We need the lower skin for the port hull of an underwater vehicle. Its outside is a cylinder of 228 mm radius. Angles start at outboard and go up over the crown; lengths run aft from the nose seam.

Aluminium frames, 222.9 mm in radius and 20 mm thick, are centred at 10, 535, 1,225, 1,915, 2,605 and 2,800 mm. All but the last have M6 threads in their rims at 227° and 297°. The tail seam is at 2,810 mm. The upper skin ends at 164° and 344°. The deck covers 164° to 198° as far as 2,670 mm aft, and a sonar array covers 302° to 344° as far as 2,002 mm.

Buoyancy blocks are bonded inside between 222° and 280°. The hull must flood and drain in every bay. It goes from a sunny deck to cold water at 30 MPa. Only low screw heads may stand proud. Build rate: four a year.

One 5 mm ABS sheet runs the full length from 198° to 302°. Behind the deck and behind the array it widens to meet the upper skin. It is cut flat on a router, since ABS melts and gives off poisonous fumes under a laser, and bent hot over a form, so it needs no mould.

ABS moves more than the frame; I allow 0.4% shrinkage and 0.2% growth. Screwed tight everywhere, a sheet this long would buckle or tear at its holes. One flush M6 at 535 mm and 227° therefore fixes it; the shoulder screw beside it at 297° has a round 11 mm hole. At the frames at 10, 1,225, 1,915 and 2,605 mm it has slots 11 mm wide for 8 mm shoulder screws. The furthest, 2,070 mm away, allows 0.006 × 2,070 = 12.4 mm of travel. The front pair run out at the edge.

The aft edge stops 5 mm short of the tail seam, since 2,270 mm of sheet can grow 4.5 mm. Five 20 mm drains, one in each bay at 298°, lie low beside the bonded blocks.

CAD program (build123d, mm):

```python
"""Port lower skin. The hull's axis is y, which runs aft from the nose's tip, so the nose seam is at y = 970; x points outboard and z up."""

from math import asin, cos, degrees, radians, sin
from typing import NamedTuple
from build123d import *

PORT, STARBOARD = SIDES = (1, -1)
HULL_R = 228
SKIN = 5
NOSE_SEAM = 970
TAIL_SEAM = 3780
SPLIT = -16  # where the upper and lower skins meet
UPPER_SCREWS, LOWER_SCREWS = (-6, 55, 125), (227, 297)
SHRINK, GROWTH, SLIDE_W = 0.004, 0.002, 11
VENT_D = 10
ARRAY_AT = -37
ARRAY_Y = (972, 2972)
DECK_TOP, DECK_BOTTOM, DECK_END = 80, -70, 3640
FRAME_T = 20
SADDLE_PITCH = 690
SADDLE_Y = [1505 + k * SADDLE_PITCH for k in range(4)]
FRAME_Y = [NOSE_SEAM + FRAME_T / 2, *SADDLE_Y, TAIL_SEAM - FRAME_T / 2]
BAY_Y = [(a + b) / 2 for a, b in zip(FRAME_Y, FRAME_Y[1:])]
BEAM_W = 50
DRAIN_AT = 298
CLEARANCE = {3: 3.4, 4: 4.5, 5: 5.5, 6: 6.6, 8: 9, 10: 11, 12: 13.5}
SUNK_HEAD = 2.24
FORE = (0, -1, 0)


class Bore(NamedTuple):
    """A hole that enters at `at` and runs `along`. A counterbore or spot face is `head` across and `seat` deep."""
    kind: str
    d: float
    at: tuple
    along: tuple
    depth: float
    through: bool = True
    head: float = 0
    seat: float = 0
    pitch: float = 0


def plain(d, at, along, depth, through=True):
    return Bore("plain", d, at, along, depth, through)


def sunk(m, at, along, depth):
    return Bore("sunk", CLEARANCE[m], at, along, depth, head=SUNK_HEAD * m)


def tap_drill(hole):
    return round((hole.d - hole.pitch) * 10 + 0.01) / 10


def mouth(hole, depth=0):
    """The plane across a hole, `depth` inside it, with z pointing out."""
    way = Vector(hole.along).normalized()
    return Plane(Vector(hole.at) + way * depth, z_dir=-way)


def drill(holes):
    """Takes the holes out of the piece that is being built. A blind thread is drilled three pitches deeper."""
    cutters = []
    for h in holes:
        r, wall = h.d / 2, []
        if h.kind == "sunk":
            wall += [(h.head / 2 + 1, 1), (r, r - h.head / 2)]
        elif h.seat:
            wall += [(h.head / 2, 1), (h.head / 2, -h.seat), (r, -h.seat)]
        else:
            wall += [(r, 1)]
        if h.through:
            wall += [(r, -h.depth - 1), (0, -h.depth - 1)]
        else:
            wall += [(r, -h.depth)]
            if h.kind == "tapped":
                r = tap_drill(h) / 2
                wall += [(r, -h.depth), (r, -h.depth - 3 * h.pitch)]
            wall += [(0, wall[-1][1] - 0.6 * r)]
        section = Face(Wire.make_polygon([(x, 0, z) for x, z in [(0, 1), *wall]]))
        cutters.append(mouth(h) * (Rot(0, 0, 35) * Solid.revolve(section, 360, Axis.Z)))
    add(cutters, mode=Mode.SUBTRACT)


def sliding_slot(x, y, fixed, width=SLIDE_W):
    """Round what stands at x, y on the frame, in a sheet that is fixed at the station `fixed`."""
    with BuildSketch() as slot:
        with Locations((x, y + (SHRINK - GROWTH) * (y - fixed) / 2)):
            SlotCenterToCenter((SHRINK + GROWTH) * abs(y - fixed), width, rotation=90) if abs(y - fixed) > BEAM_W else Circle(width / 2)
    return slot.sketch


def open_slot(y, fixed):
    """A sliding slot that runs out at the sheet's edge."""
    with BuildSketch() as slot:
        add(sliding_slot(0, y, fixed))
        with Locations((0, y)):
            Rectangle(SLIDE_W, FRAME_T, align=(Align.CENTER, Align.MIN if y > fixed else Align.MAX))
    return slot.sketch


def shell_screw(r, y, angle, slope=0):
    """A flush screw in a shell whose axis is Y, `angle` from its crown; the wall rises aft by `slope`."""
    out = Vector(sin(radians(angle)), 0, cos(radians(angle)))
    return sunk(6, out * r + Vector(0, y, 0), Vector(0, sin(radians(slope)), 0) - out * cos(radians(slope)), SKIN)


def vent(y, angle, d=VENT_D):
    screw = shell_screw(HULL_R, y, angle)
    return plain(d, screw.at, screw.along, SKIN)


SKIN_Y, SKIN_FIXED_Y, SKIN_FIXED_ANGLES = (NOSE_SEAM + 1.5, TAIL_SEAM - 5), SADDLE_Y[0], (UPPER_SCREWS[1], LOWER_SCREWS[0])
DECK_ANGLES = [180 - degrees(asin(w / HULL_R)) for w in (DECK_TOP, DECK_BOTTOM)]
ARRAY_EDGE = 360 + 2 * ARRAY_AT - SPLIT
LOWER_SKIN = ((SPLIT + 180.05, DECK_ANGLES[1], DECK_END + 1), (DECK_ANGLES[1], ARRAY_EDGE, SKIN_Y[0]), (ARRAY_EDGE, SPLIT + 359.95, ARRAY_Y[1] + 7))


def skin_sliders(angles):
    return [(a, y) for y in FRAME_Y[:-1] for a in angles if y != SKIN_FIXED_Y or a not in SKIN_FIXED_ANGLES]


def skin_slot(y):
    return open_slot(y, SKIN_FIXED_Y) if y == FRAME_Y[0] else sliding_slot(0, y, SKIN_FIXED_Y)


LOWER_OPENINGS = [(a, skin_slot(y)) for a, y in skin_sliders(LOWER_SCREWS)]


def skin_screw_holes(side):
    return [shell_screw(HULL_R, SKIN_FIXED_Y, side * (90 - a)) for a in SKIN_FIXED_ANGLES]


def lower_skin_holes(side):
    """With a drain in each bay, beside the keel."""
    return [skin_screw_holes(side)[1], *(vent(y, side * (90 - DRAIN_AT), 20) for y in BAY_Y)]


patches = LOWER_SKIN
openings = LOWER_OPENINGS
holes = lower_skin_holes
side = PORT

with BuildPart() as skin:
    for first, last, front in patches:
        with BuildSketch(Plane.XY.rotated((0, -first if side == PORT else last - 180, 0))):
            with Locations((HULL_R - SKIN, front)):
                Rectangle(SKIN, SKIN_Y[1] - front, align=Align.MIN)
        revolve(axis=Axis((0, 0, 0), FORE), revolution_arc=last - first)
    for angle, opening in openings:
        extrude(Rot(0, side * (90 - angle), 0) * Pos(0, 0, HULL_R) * opening, amount=2 * SKIN, both=True, mode=Mode.SUBTRACT)
    drill(holes(side))

result = skin.part
```
